- Side of a lift-off lid over a robot's electrics. It is joined to the lid's top and tail, one bent sheet of 2 mm 5052 aluminium, with a watertight seam.
- Datum: the shoulder of the left body wall, at its top edge.
- Wall: runs 600 mm straight back from the datum. Forward of it, the wall turns inward by 48° for 181 mm to a second corner, where another lid begins. The bend at the shoulder has an outside radius of 3 mm.
- The lid's top lies 70 mm above the wall; its tail stands 3 mm behind the wall's rear end. Top and tail meet in a bend of 4 mm outside radius.
- Two M5 threads in the wall, 85 and 525 mm behind the datum and 14 mm below its top. Their heads stand 1 mm proud and set the gap, in which a foam strip 1.5 mm thick is squeezed.
- Rain and hosing. 200 a year.

The cheek has to follow the wall closely round its shoulder, or the foam strip would leak there. One sheet bent once by 48° does this without a seam at the corner. The gap is 1 mm along the flats and widens to 1.2 mm in the bend, whose inside radius is 2 mm against the wall's 3 mm; the 1.5 mm strip is still squeezed there.

It is 98 mm high: 70 mm up to the lid's top and 28 mm down over the wall, so water drips off well below the joint. The two 5.5 mm holes lie in the middle of that overlap, 14 mm from the lower edge.

The front end stops 4.5 mm short of the second corner and leaves the next lid free. The upper rear corner is rounded to 4 mm, to match the bend of the sheet it meets.

I use 2 mm 5052-H32, the lid's own alloy and thickness. It bends to a 2 mm radius, and equal sheets are easier to seam-weld without burning through.

The part in CadQuery (millimetres):

```python
"""Left lid cheek, in the robot's coordinates: the datum lies at (-345, -85, 800), +y points back, -x to the left and +z up."""

import math
import cadquery as cq

THIN = 2
CLEAR = {3: 3.4, 4: 4.5, 5: 5.5, 6: 6.6, 8: 9, 10: 11, 12: 13.5}  # clearance holes
NOSE_X, WAIST_Y = 210, -205
BOX_X, BOX_Y, TAIL_Y = 345, -85, 515
SKIRT_Z = 772
BOX_TOP = 870
LID_GAP = 1
LID_SCREW_Z = 786
BOX_SCREW_Y = (0, 440)


def swung(start, length, degrees):
    """The point at that distance and angle from start."""
    return (start[0] + length * math.cos(math.radians(degrees)), start[1] + length * math.sin(math.radians(degrees)))


WAIST_ANGLE = math.degrees(math.atan2(BOX_Y - WAIST_Y, BOX_X - NOSE_X))
LID_OUT = LID_GAP + THIN


def beside(path, gap):
    """The path moved to its left by gap."""
    spots = [cq.Vector(*p) for p in path]
    ways = [(b - a).normalized() for a, b in zip(spots, spots[1:])]
    lefts = [cq.Vector(-w.y, w.x) for w in ways]
    moved = [p + (m + n) * (gap / (1 + m.dot(n))) for p, m, n in zip(spots, lefts[:1] + lefts, lefts + lefts[-1:])]
    return [(p.x, p.y) for p in moved]


CHEEK_PATH = beside([swung((NOSE_X, WAIST_Y), 4.5, WAIST_ANGLE), (BOX_X, BOX_Y), (BOX_X, TAIL_Y + LID_OUT)], -LID_OUT)


def make_right_lid_cheek():
    inner_path = beside(CHEEK_PATH, THIN)
    middle_z = (SKIRT_Z + BOX_TOP) / 2
    screw_holes = (
        cq.Workplane("YZ")
        .pushPoints([(y, LID_SCREW_Z) for y in BOX_SCREW_Y])
        .circle(CLEAR[5] / 2)
        .extrude(2 * BOX_X)
    )
    return (
        cq.Workplane("XY", origin=(0, 0, SKIRT_Z))
        .polyline(CHEEK_PATH + inner_path[::-1])
        .close()
        .extrude(BOX_TOP - SKIRT_Z)
        # the bend, outside and inside
        .edges("|Z")
        .edges(cq.selectors.NearestToPointSelector((*CHEEK_PATH[1], middle_z)))
        .fillet(2 * THIN)
        .edges("|Z")
        .edges(cq.selectors.NearestToPointSelector((*inner_path[1], middle_z)))
        .fillet(THIN)
        # the upper back corner
        .edges("|X")
        .edges(">Y")
        .edges(">Z")
        .fillet(2 * THIN)
        .cut(screw_holes)
    )


result = make_right_lid_cheek().mirror("YZ")
```
